When a catch lets go, the stern door of a bait boat must swing open by itself and stay against its stop. This spring does that.

- Datum: the hinge's axis, nearly upright. The pin is 3 mm across.
- Between two knuckles on the pin is a gap of 7.6 mm. Up to 3 mm from the axis is free.
- The fixed leaf's face is 1.5 mm to starboard of the axis and runs forward. The door's inner face is 0.1 mm aft of the axis when shut, and runs to port from 4 mm beside the axis; nearer than that the door is cut away for the knuckles.
- The door opens by 96 degrees.
- Torque: at least 3 N mm when open, and at most 25 N mm when shut, so that a finger closes it.
- Wet for hours, then stored for months with the door shut.
- 20,000 a year.

A torsion coil on the pin needs no room of its own. Stainless 301 spring wire stands the wet and is coiled and bent on one machine.

The gap sets the coil: 9.5 turns of 0.6 mm wire at 0.68 mm pitch are 7.1 mm long. The mean diameter of 4.6 mm leaves 0.5 mm round the pin, so the coil can tighten as the door shuts.

The rate is E d⁴/(64 D n) = 185,000 x 0.13/(64 x 4.6 x 9.5) = 8.6 N mm per radian. Over 96 degrees the torque changes by 14 N mm. If the free spring stands about 30 degrees past the stop, it gives roughly 4.5 N mm open and 19 N mm shut. Bending stress is then about 1,000 MPa with the door shut, which hard-drawn wire should bear in storage.

Both legs reach 8.5 mm from the axis. A knee in each, of 1.1 mm radius, brings it down flat on its leaf or door. The drawn shape is the wound one.

The model, in FreeCAD:

```python
"""Door spring, drawn wound, as it is with the door shut. The origin is on the hinge's axis, in the middle of the gap; y runs up the pin, x points aft and z to port."""

import math
import FreeCAD as App
import Part
from FreeCAD import Vector

SHEET_T = 1.5
HINGE_PIN = 3
KNUCKLE_PLAY = 0.2
SPRING_WIRE, SPRING_D, SPRING_TURNS, SPRING_PITCH, SPRING_LEG, SPRING_KNEE = 0.6, 4.6, 9.5, 0.68, 8.5, 1.1


def cos(degrees):
    return math.cos(math.radians(degrees))


def spring_legs():
    """In the hinge's frame, each leg's root, knee and tip: one lies on the fixed leaf and the other on the door, which winds the coil up as it shuts."""
    root, y = SPRING_D / 2 * cos(45), SPRING_TURNS * SPRING_PITCH / 2
    wall, door = (SPRING_WIRE - HINGE_PIN) / 2, (HINGE_PIN + KNUCKLE_PLAY) / 2 - SHEET_T - SPRING_WIRE / 2
    return ([Vector(-root, y, -root), Vector(-2 * root - wall, y, wall), Vector(-SPRING_LEG, y, wall)],
            [Vector(root, -y, root), Vector(door, -y, 2 * root - door), Vector(door, -y, SPRING_LEG)])


def leg_path(root, knee, tip):
    """The leg's centre line, with its knee rounded."""
    to_root, to_tip = (root - knee).normalize(), (tip - knee).normalize()
    half_turn = (math.pi - to_root.getAngle(to_tip)) / 2
    setback = SPRING_KNEE * math.tan(half_turn)
    a, b = knee + to_root * setback, knee + to_tip * setback
    middle = knee + (to_root + to_tip).normalize() * (SPRING_KNEE / math.cos(half_turn) - SPRING_KNEE)
    return Part.Wire([Part.LineSegment(root, a).toShape(),
                      Part.Arc(a, middle, b).toShape(),
                      Part.LineSegment(b, tip).toShape()])


legs = spring_legs()
start = App.Placement(Vector(0, legs[0][0].y, 0),
                      App.Rotation(Vector(-1, 0, -1), Vector(1, 0, -1), Vector(0, -1, 0), "ZXY"))
coil = Part.makeHelix(SPRING_PITCH, SPRING_TURNS * SPRING_PITCH, SPRING_D / 2)
coil.Placement = start
helix = coil.Edges[0]
ends = [Part.Wire([Part.makeCircle(SPRING_WIRE / 2, helix.valueAt(t), helix.tangentAt(t))])
        for t in helix.ParameterRange]

spring = coil.makePipeShell([ends[0]], True, True)
for end, leg in zip(ends, legs):
    spring = spring.fuse(leg_path(*leg).makePipeShell([end], True, False))

result = spring.removeSplitter()
Part.show(result)
```
